A toy robot spins by turning its body round this vertical shaft, which stands in a foot on the floor. Heights z are above the floor with the robot on its legs; mm.

- Foot: ABS, hub about Ø6; blind bore from z 23, Ø2.97 up to z 30.5 and wider above; its top is at z 39.25. It must turn with the shaft.
- Lower bearing: nylon, Ø3.2, z 39.5 to 42, with a room 7 wide above it. When the robot stands on its legs, shaft and foot hang from this bearing.
- Upper bearing: Ø3.2, z 85.7 to 87.2.
- Both bearings are split lengthwise; the shaft is laid in with foot and wheel already on it.
- Drive wheel: acetal, hub Ø6; bore Ø2.95 from z 88.4 to a lip at z 94.2, then Ø2.2. It must turn with the shaft.
- A free gear, bore Ø2.12, z 95.3 to 99.5.
- The motor's shaft ends at z 100.
- Loads: 0.34 N·m twist; a 100 N sideways knock at z 17.
- 300,000 a year.

The knock governs. From z 17 to the lower bearing is 22.5 mm, so 100 N bends the 3 mm shaft with 2.25 N·m, about 850 MPa. The twist adds only some 64 MPa. Soft heading wire would stay bent, so I use 23MnB4 hardened to 34 HRC, roughly 1,050 MPa strong.

Cold heading gives the shape in two blows without cutting. The first extrudes the thin end, the second upsets a collar.

The collar is 4.6 mm across and 0.7 mm thick, and sits 0.25 mm above the lower bearing. From it, shaft and foot hang while the legs carry the robot. The 3 mm length is slightly larger than the bores of foot and wheel, which are pressed on. Without knurls this grip is too weak for the twist of 0.34 N·m: at a friction of 0.2 the foot holds about 0.23 N·m when new and the wheel about 0.34, and both lose about half as the plastic relaxes. So the shaft has straight knurls of 24 teeth, Ø3.08 over the crests, from z 23.5 to 30 and from z 89 to 94, rolled before hardening. The crests reach 0.055 mm into the foot's bore and 0.065 mm into the wheel's, which gives 24 × 0.055 × 6.5 = 8.6 mm² and 24 × 0.065 × 5 = 7.8 mm² of flank. The twist, 227 N at a radius of 1.5 mm, presses on these with 26 and 29 MPa, where ABS yields at about 40 and acetal at 65. This hold doesn't fade like the friction, for the plastic creeps into the grooves. The foot's knurl ends 9.5 mm below the bearing, where the knock bends the shaft far less.

At z 94.2 the shaft steps down to 2 mm. The step stops the drive wheel at its height, and the thin end carries the free gear. It stops at z 99.3, which is 0.7 mm short of the motor's shaft. The ends are bevelled to enter the bores.

The model, in CadQuery:

```python
"""Post, upright along z. Its lower end is at z 0 here, which is z 23 above the floor."""

import math

import cadquery as cq

SHAFT_D = 2
COLLAR_T = 0.7
POST_SHAFT_D, POST_Z, POST_STEP_Z, POST_TOP_Z = 3, 23, 94.2, 99.3
POST_COLLAR_D, POST_PLAY = 4.6, 0.25  # collar and foot enclose only the lower bearing (NOSE below), with this play on each side
NOSE_Z = 39.5
NOSE_BEARING = 2.5
KNURL_D, KNURL_TEETH = 3.08, 24  # over the crests; the rolled grooves are as deep as the crests are high
KNURLS = [(23.5, 30), (89, 94)]  # in the foot and in the drive wheel: heights above the floor


def collared(d, long, collar_d, collar_z, tip_d=0, step_z=0):
    """The profile of a headed shaft with one collar, and a thinner end from step_z on."""
    r, tip, collar = d / 2, (tip_d or d) / 2, collar_d / 2
    rise = [(0, 0), (r - 0.25, 0), (r, 0.25), (r, collar_z), (collar, collar_z), (collar, collar_z + COLLAR_T)]
    rise += [(r, collar_z + COLLAR_T), (r, step_z), (tip, step_z)] if step_z else [(tip, collar_z + COLLAR_T)]
    return [*rise, (tip, long - 0.25), (tip - 0.25, long), (0, long)]


POST = collared(POST_SHAFT_D, POST_TOP_Z - POST_Z, POST_COLLAR_D, NOSE_Z + NOSE_BEARING + POST_PLAY - POST_Z, SHAFT_D, POST_STEP_Z - POST_Z)
knurl = []  # crests and grooves in turn
for k in range(2 * KNURL_TEETH):
    r, angle = (KNURL_D / 2, POST_SHAFT_D - KNURL_D / 2)[k % 2], math.pi * k / KNURL_TEETH
    knurl.append((r * math.cos(angle), r * math.sin(angle)))

part = cq.Workplane("XZ").polyline(POST).close().revolve(360, (0, 0), (0, 1))
for low, top in KNURLS:  # a thicker band, cut back to the knurl's outline
    plane = cq.Workplane("XY", origin=(0, 0, low - POST_Z))
    band = plane.circle(KNURL_D / 2 + 0.1).extrude(top - low)
    around = plane.circle(KNURL_D / 2 + 0.2).polyline(knurl).close().extrude(top - low)
    part = part.union(band).cut(around)

result = part
```
